This block joins two crossed slides under one corner of an alignment table. Datum: module centre, z from the base; the lower slide runs along x.

Lower outer rails, 50 long and 8 high, have tops at z = 14.5, backs at y = ±21 and M4 threads at x ±12.5, y ±17.5. One must be pushed inward for preload. Upper inner rails run along y on z = 21, backs 6 apart, with M3 screws at x ±6.5, y ±12.5; their outer rails pass beside them.

Pins must stop both slides at ±14; a lower slide with an arm meets pads on its drive first, at ±9. The lower member has a 32 mm notch with its floor at z = 10.5; the upper carriage carries a 4 mm pin down to z = 25.5.

An arm on the y = 25 face brings up to 290 N along x, at y = 65. It has M3 holes at x -21.5 and either 5 or 21.5, z 17.5, and 3 mm dowels at x ±15, z 10.5. Make 600 a year.

The two rail layers leave only 6.5 mm of metal between them, so the screws decide the section. The M4 heads sit in counterbores 2 mm above the lower rails and end at z = 20.5, half a millimetre under the upper ones. Almost all of the 6.5 mm is left for the M3 threads.

The lower channel is 42.3 mm wide. The extra 0.3 mm lies behind one rail, where four M3 set screws through the 3.7 mm wall push it in. I choose C45 because aluminium walls this thin would give three times as much under preload. The block is milled, then channel and bed are ground.

On top, a rib 6 mm wide and 7.5 mm high backs the upper rails. Its notch is 32 mm long, 2 x 14 plus the pin, and stops 4 mm above the seat so that the rib still supports them. A press hole in the middle takes this carriage's own 4 mm pin. The side face has the arm's threads, 5 mm deep, and its dowel holes.

CAD program (build123d, mm):

```python
"""Middle carriage."""

import math
from build123d import *

PITCH = {2.5: 0.45, 3: 0.5, 4: 0.7, 5: 0.8}
CLEAR = {2.5: 2.9, 3: 3.4, 4: 4.5, 5: 5.5, 10: 11}
COUNTERBORE = {2.5: 5, 3: 6, 4: 8, 5: 10, 10: 17.5}
RUN_OUT = 2  # pitches of tap drill under a blind thread
DOWEL_LEAD = 0.3
DOWEL_PRESS = 0.02  # the hole that holds a dowel is reamed so much under; its mate is H7
RAIL_HEIGHT = 8
GUIDE_WIDTH = 18
RAIL_HOLE_X = (-12.5, 12.5)
RAIL_HOLE_BACK = 3.5
MODULE_SIDE = 50
MODULE_CORNER = 0.5
LOWER_SEAT = 6.5
UPPER_SEAT = 21
RIB_WIDTH = 6
RIB_HEIGHT = 7.5
RELIEF = 0.5  # between a rail and the member that passes it
PRELOAD_GAP = 0.3  # behind the adjusting rail
GUIDE_Y = RIB_WIDTH / 2 + GUIDE_WIDTH / 2
CHANNEL_Y = RIB_WIDTH / 2 + GUIDE_WIDTH
INNER_RAIL_Y = RIB_WIDTH / 2 + RAIL_HOLE_BACK
OUTER_RAIL_Y = CHANNEL_Y - RAIL_HOLE_BACK
INNER_RAIL_HOLES = [(x, side * INNER_RAIL_Y) for side in (1, -1) for x in RAIL_HOLE_X]  # M3
OUTER_RAIL_HOLES = [(x, side * OUTER_RAIL_Y) for side in (1, -1) for x in RAIL_HOLE_X]  # M4
BED_THICK = UPPER_SEAT - LOWER_SEAT - RAIL_HEIGHT  # under the upper rails
RAIL_SCREW_SEAT = RAIL_HEIGHT + 2  # over the rail seat
PRELOAD_X = (-18, -6, 6, 18)  # M3 set screws
DOWEL_D = 4
SMALL_DOWEL_D = 3
FREE_TRAVEL = 14  # to the stop pin
STOP_NOTCH = 2 * FREE_TRAVEL + DOWEL_D  # in the top of the rib
STOP_FLOOR = 4  # over the rail seat: the rib backs the inner rails all along
ARM_SCREW_X = (-21.5, 5, 21.5)  # M3; each arm uses two of them
ARM_SCREW_Z = 17.5
ARM_THREAD = 5
ARM_DOWEL_X = (-15, 15)
ARM_DOWEL_Z = LOWER_SEAT + RAIL_HEIGHT / 2
LOW = (Align.CENTER, Align.CENTER, Align.MIN)
HIGH = (Align.CENTER, Align.CENTER, Align.MAX)
FLIP = Rot(180, 0, 0)
ALONG_Y = Rot(-90, 0, 0)
AGAINST_Y = Rot(90, 0, 0)
CROSSWISE = Rot(0, 0, 90)
LOWER_SLIDE = Pos(0, 0, LOWER_SEAT)
UPPER_SLIDE = Pos(0, 0, UPPER_SEAT) * CROSSWISE


def at(points, z, turn=Location()):
    return [Pos(x, y, z) * turn for x, y in points]


def tap_drill(size):
    return round(size - PITCH[size], 2)


def tap_drill_depth(size, thread):
    return round(thread + RUN_OUT * PITCH[size] + 0.2, 1)


def stepped_hole(*steps, lead=0, point=False):
    """Steps of (diameter, depth), with a 45 degree lead-in and the point of a 118 degree drill."""
    outline, top = [(0, 0)], 0
    for diameter, depth in steps:
        mouth = [(diameter / 2 + lead, 0), (diameter / 2, -lead)] if lead and not top else [(diameter / 2, -top)]
        outline += [*mouth, (diameter / 2, -depth)]
        top = depth
    outline.append((0, -top - point * diameter / 2 / math.tan(math.radians(59))))
    add(Solid.revolve(Face(Wire.make_polygon([(r, 0, z) for r, z in outline])), 360, Axis.Z), mode=Mode.SUBTRACT)


def through_hole(diameter, depth, lead=0):
    stepped_hole((diameter, depth), lead=lead)


def tapped_hole(size, thread):
    stepped_hole((size, thread), (tap_drill(size), tap_drill_depth(size, thread)), point=True)


def counterbored_hole(size, sink, depth):
    stepped_hole((COUNTERBORE[size], sink), (CLEAR[size], depth))


def clipped_square(length, width, corner):
    with BuildSketch() as outline:
        Rectangle(length, width)
        chamfer(outline.vertices(), corner)
    return outline.sketch


def block(length, width, corner, bottom, top, x=0):
    """Adds an upright block with clipped corners."""
    extrude(Pos(x, 0, bottom) * clipped_square(length, width, corner), amount=top - bottom)


def rail_bed(slide):
    """Cuts the rib, the seats of the inner rails and the notch of the stop pin into the top of a block."""
    for side in (1, -1):
        with Locations(slide * Pos(0, side * (RIB_WIDTH + MODULE_SIDE) / 2)):
            Box(MODULE_SIDE, MODULE_SIDE, RIB_HEIGHT, align=LOW, mode=Mode.SUBTRACT)
        with Locations(slide * Pos(0, side * (GUIDE_Y + MODULE_SIDE / 2))):
            Box(MODULE_SIDE, MODULE_SIDE, RELIEF, align=HIGH, mode=Mode.SUBTRACT)
    with Locations(slide * Pos(0, 0, STOP_FLOOR)):
        Box(STOP_NOTCH, RIB_WIDTH, RIB_HEIGHT, align=LOW, mode=Mode.SUBTRACT)
    with Locations(*[slide * place for place in at(INNER_RAIL_HOLES, 0)]):
        through_hole(3, BED_THICK)


def rail_channel(slide, height):
    """Cuts the channel for the outer rails into the underside of a block, with its screw, preload and stop pin holes."""
    with Locations(slide * Pos(0, -PRELOAD_GAP / 2)):
        Box(MODULE_SIDE, 2 * CHANNEL_Y + PRELOAD_GAP, RAIL_HEIGHT, align=LOW, mode=Mode.SUBTRACT)
    with Locations(slide):
        Box(MODULE_SIDE, 2 * GUIDE_Y, RAIL_HEIGHT + RELIEF, align=LOW, mode=Mode.SUBTRACT)
    with Locations(*[slide * place for place in at(OUTER_RAIL_HOLES, height)]):
        counterbored_hole(4, height - RAIL_SCREW_SEAT, height - RAIL_HEIGHT)
    with Locations(*[slide * Pos(x, -MODULE_SIDE / 2, RAIL_HEIGHT / 2) * AGAINST_Y for x in PRELOAD_X]):
        through_hole(3, MODULE_SIDE / 2 - CHANNEL_Y)
    with Locations(slide * Pos(0, 0, RAIL_HEIGHT + RELIEF) * FLIP):
        through_hole(DOWEL_D - DOWEL_PRESS, height, DOWEL_LEAD)


top = UPPER_SEAT + RIB_HEIGHT
with BuildPart() as carriage:
    block(MODULE_SIDE, MODULE_SIDE, MODULE_CORNER, LOWER_SEAT, top)
    rail_channel(LOWER_SLIDE, top - LOWER_SEAT)
    rail_bed(UPPER_SLIDE)
    with Locations(*[Pos(x, MODULE_SIDE / 2, ARM_SCREW_Z) * ALONG_Y for x in ARM_SCREW_X]):
        tapped_hole(3, ARM_THREAD)
    with Locations(*[Pos(x, MODULE_SIDE / 2, ARM_DOWEL_Z) * ALONG_Y for x in ARM_DOWEL_X]):
        through_hole(SMALL_DOWEL_D - DOWEL_PRESS, MODULE_SIDE / 2 - CHANNEL_Y, DOWEL_LEAD)

result = carriage.part
```
